- Front wall of a centrifugal fan wheel. It leads air from a fixed inlet ring into the blades, and keeps air that has left the wheel from leaking back.
- Datum: wheel axis; top edges of the blades z = 0, z toward the inlet.
- Inlet ring, fixed: throat 250 mm inside and 252 mm outside, lower end at z = 27.5. It is straight for 12 mm, then flares outward. The wheel must overlap it without touching; 2.5 mm of radial gap is wanted.
- Blades: nine, 40° apart, between radii of 140 and 198 mm. Seen from the inlet, each runs anticlockwise from its inner end to its outer end. It follows an arc of 188 mm radius about a point 74 mm from the axis, and has lugs, 10 x 1.2 mm, where the arc crosses radii of 152 and 186 mm.
- Turns clockwise, seen from the inlet, at up to 1,200 rpm, and delivers about 1,000 m³/h at 194 Pa; the whole wheel is balanced later.
- 2,000 wheels a year.

The shape is a body of revolution that widens steadily from collar to rim, so it can be spun over a former and lifted off. I use 1.2 mm aluminium 5052, which spins well and keeps the wheel light. The slots are cut afterwards.

The collar's bore is 252 + 2 x 2.5 = 257 mm. It rises 33 mm and so overlaps the inlet ring by 33 - 27.5 = 5.5 mm, still on the ring's straight part. The gap's area is π x 254.5 x 2.5 = 2,000 mm², 4% of the 49,000 mm² throat. The leak is a larger share of the flow, as the fan's full pressure drives it: the air reaches √(2 x 194 / 1.2) = 18 m/s, and with a discharge coefficient of 0.65 the leak is about 0.65 x 18 x 0.002 = 0.0234 m³/s, or 84 m³/h. That is 8% of the 1,000 m³/h, the price of the 2.5 mm that keeps the wheel clear of the ring.

An 18 mm radius turns the air from the collar toward the blades. The flat begins at a radius of 146.5 mm, inside the first lugs at 152 mm, so every lug is staked on flat sheet.

Eighteen slots, 11.5 x 1.5 mm, take the lugs. The rim is 400 mm in diameter and reaches 2 mm past the blade tips.

The model, in OpenSCAD:

```openscad
// Wheel shroud.

$fn = 360;

T = 1;
THROAT_D = 250;
WHEEL_D = 400;
SHROUD_T = 1.2;
BLADES = 9;
BLADE_R1 = 140;
BLADE_R2 = 198;
BETA1 = 20;
BETA2 = 22;
EYE_GAP = 2.5;
EYE_H = 33;
EYE_BEND = 18;
EYE_R = THROAT_D / 2 + T + EYE_GAP;
LUG_RS = [152, 186];
LUG_SLOT = [11.5, 1.5];
BLADE_R = round((pow(BLADE_R2, 2) - pow(BLADE_R1, 2)) / 2 / (BLADE_R2 * cos(BETA2) - BLADE_R1 * cos(BETA1)));
BLADE_CENTRE = sqrt(pow(BLADE_R1, 2) + pow(BLADE_R, 2) - 2 * BLADE_R1 * BLADE_R * cos(BETA1));
eps = 0.01;

function arc(centre, r, from, to, steps = 32) =
    [for (i = [0:steps]) let (a = from + (to - from) * i / steps) centre + r * [cos(a), sin(a)]];

// A spun collar that flares into a flat rim.
module bell(bore_r, bend_r, height, rim_r, t) {
    bend = [bore_r + bend_r, bend_r];
    rotate_extrude()
        polygon(concat(
            [[rim_r, 0]],
            arc(bend, bend_r, 270, 180),
            [[bore_r, height], [bore_r + t, height]],
            arc(bend, bend_r - t, 180, 270),
            [[rim_r, t]]
        ));
}

// Angle about a blade's centre of curvature at which it crosses the wheel's radius r.
function blade_angle(r) =
    acos((pow(BLADE_CENTRE, 2) + pow(BLADE_R, 2) - r * r) / (2 * BLADE_CENTRE * BLADE_R));

module blade_places() {
    for (i = [0:BLADES - 1])
        rotate(i * 360 / BLADES) translate([-BLADE_CENTRE, 0]) children();
}

module lug_places() {
    blade_places()
        for (r = LUG_RS)
            rotate(blade_angle(r)) translate([BLADE_R, 0]) rotate(90) children();
}

module slot(size) {
    hull()
        for (s = [-1, 1])
            translate([s * (size[0] - size[1]) / 2, 0]) circle(d = size[1], $fn = 48);
}

difference() {
    bell(EYE_R, EYE_BEND, EYE_H, WHEEL_D / 2, SHROUD_T);
    translate([0, 0, -eps])
        linear_extrude(SHROUD_T + 2 * eps)
            lug_places() slot(LUG_SLOT);
}
```
